A rubber-tracked vehicle stands on pairs of wheels that run inside the track, one on each side of its guide teeth. You have one wheel. Datum: the axle's axis and the track's mid-plane; z counts outward.

- Track: flat path out to z = 59, 60 mm from the axis. Guide teeth reach z = 29 and stand 28 mm high.
- Bearings: two 6004 (20 × 42 × 12), ring against ring, from z = 30.5 to 54.5, kept by a 42 mm circlip.
- Seals: 25 × 42 × 7, one at each end.
- The fixed axle boss ends at z = 20.5. The side beam reaches z = 25.4, from 48 mm above the axis.
- Nothing may pass z = 70.

A stone can put 1.5 kN on one wheel, and a turn on it 1 kN sideways at the tread. It turns at about 72 rpm in mud and grit. We need 4,000 a year.

The path fixes a 120 mm tread. I run it from z = 32 to 58, which leaves 3 mm to the guide teeth. Its middle, at 45, lies 2.5 mm from the middle of the bearings, so the upright load hardly tips them. The sideways load does: 60 N m over their 12 mm spacing puts 5 kN on each, which they stand only as a rare knock.

Grey iron wears well against rubber and grit, and sand casting gives the dished shape for the price of a pattern. The web is 6 mm thick on the inner side, with four ribs across the dish and drafted walls.

The hub is 54 mm across. Its 27 mm radius passes the guide teeth's tips, 32 mm from the axis, with 5 mm to spare, and still leaves 4.7 mm of iron behind the circlip groove. It starts at z = 21, half a millimetre off the boss, and ends at 64.

Inside, a 2 mm rib stops the first bearing on one face and the inner seal on the other. Tread, bore and groove are turned in one chucking, so they run true.

The model, in CadQuery:

```python
"""Roller wheel."""

from math import radians, tan
import cadquery as cq

ROLLER_D = 120
BOSS_L = 41
DRAFT = 2
B6004 = (20, 42, 12, 27)
CLIP_GROOVE = {42: (44.5, 1.85, 1.75), 47: (49.5, 1.85, 1.75), 52: (55, 2.15, 2)}  # DIN 472: groove diameter and width, ring thickness
SEAL_W = 7  # DIN 3760
LEAD_IN, EDGE = 1, 0.5
PRESS = 0.02
HUB_IN = 21
HUB_OUT = 64
HUB_D = 54
HUB_LIP_D = 34  # of the rib that stops the inner seal and the bearings
RIM_IN, RIM_OUT, RIM_T = 32, 58, 5
WEB_T, CAST_R = 6, 3
RIBS, RIB_T, RIB_HUB, RIB_RIM = 4, 4, 50, 46
SPACER_L = 10
BEARING_AT = [BOSS_L / 2 + SPACER_L + k * B6004[2] for k in range(2)]  # ring against ring
INNER_SEAL_AT = HUB_IN + EDGE + SEAL_W
COLLAR_AT = BEARING_AT[1] + B6004[2]
END_PLAY = 0.15
WHEEL_GROOVE_AT = COLLAR_AT + END_PLAY


def lean(height, angle=DRAFT):
    """How far a drafted wall moves in over its height."""
    return height * tan(radians(angle))


def outline(corners):
    """A closed outline through (u, v) or (u, v, corner radius)."""
    points = [c[:2] for c in corners]
    sketch = cq.Sketch().polygon(points + points[:1])
    for u, v, r in (c for c in corners if len(c) > 2):
        sketch = sketch.vertices(cq.selectors.NearestToPointSelector((u, v, 0))).fillet(r).reset()
    return sketch


def clip_groove(bore, z, way=1, tight=PRESS):
    d, w, _ = CLIP_GROOVE[bore]
    seat = (bore - tight) / 2
    return [(seat, z), (d / 2, z), (d / 2, z + way * w), (seat, z + way * w)]


def wheel_dish():
    """The cast face of a roller wheel, from the rim's edge down to the web and up the hub."""
    floor, rim, hub = RIM_IN + WEB_T, ROLLER_D / 2 - RIM_T, HUB_D / 2
    return [(rim, RIM_OUT), (rim - lean(RIM_OUT - floor, 2 * DRAFT), floor, CAST_R), (hub + lean(HUB_OUT - floor), floor, CAST_R), (hub, HUB_OUT)]


def wheel_ribs():
    floor = RIM_IN + WEB_T
    start, end = HUB_D / 2 - 1, ROLLER_D / 2 - RIM_T + 1
    ends = []
    for r, top in ((start, RIB_HUB), (end, RIB_RIM)):
        foot = RIB_T / 2 + lean(top - floor)
        half = [(foot + CAST_R, floor - 1), (foot + CAST_R, floor - 0.2), (foot, floor - 0.2, 2.5), (RIB_T / 2, top, 1)]
        profile = outline(half + [(-c[0], *c[1:]) for c in half[::-1]])
        ends.append(profile.moved(cq.Location((0, 0, r - start))))
    rib = cq.Workplane("YZ", origin=(start, 0, 0)).placeSketch(*ends).loft(ruled=True)
    return [rib.rotate((0, 0, 0), (0, 0, 1), k * 360 / RIBS) for k in range(RIBS)]


tread, bore = ROLLER_D / 2, (B6004[1] - PRESS) / 2
section = outline(
    [(HUB_LIP_D / 2, INNER_SEAL_AT), (bore, INNER_SEAL_AT), (bore, HUB_IN + EDGE), (bore + EDGE, HUB_IN)]
    + [(HUB_D / 2 - EDGE, HUB_IN), (HUB_D / 2, HUB_IN + EDGE), (HUB_D / 2, RIM_IN, 0.8)]
    + [(tread - LEAD_IN, RIM_IN), (tread, RIM_IN + LEAD_IN), (tread, RIM_OUT - LEAD_IN), (tread - LEAD_IN, RIM_OUT)]
    + wheel_dish()
    + [(bore + EDGE, HUB_OUT), (bore, HUB_OUT - EDGE)]
    + clip_groove(B6004[1], WHEEL_GROOVE_AT)[::-1]
    + [(bore, BEARING_AT[0]), (HUB_LIP_D / 2, BEARING_AT[0])])
wheel = cq.Workplane("XZ").placeSketch(section).revolve(360, (0, 0, 0), (0, 1, 0))
for rib in wheel_ribs():
    wheel = wheel.union(rib)

result = wheel
```
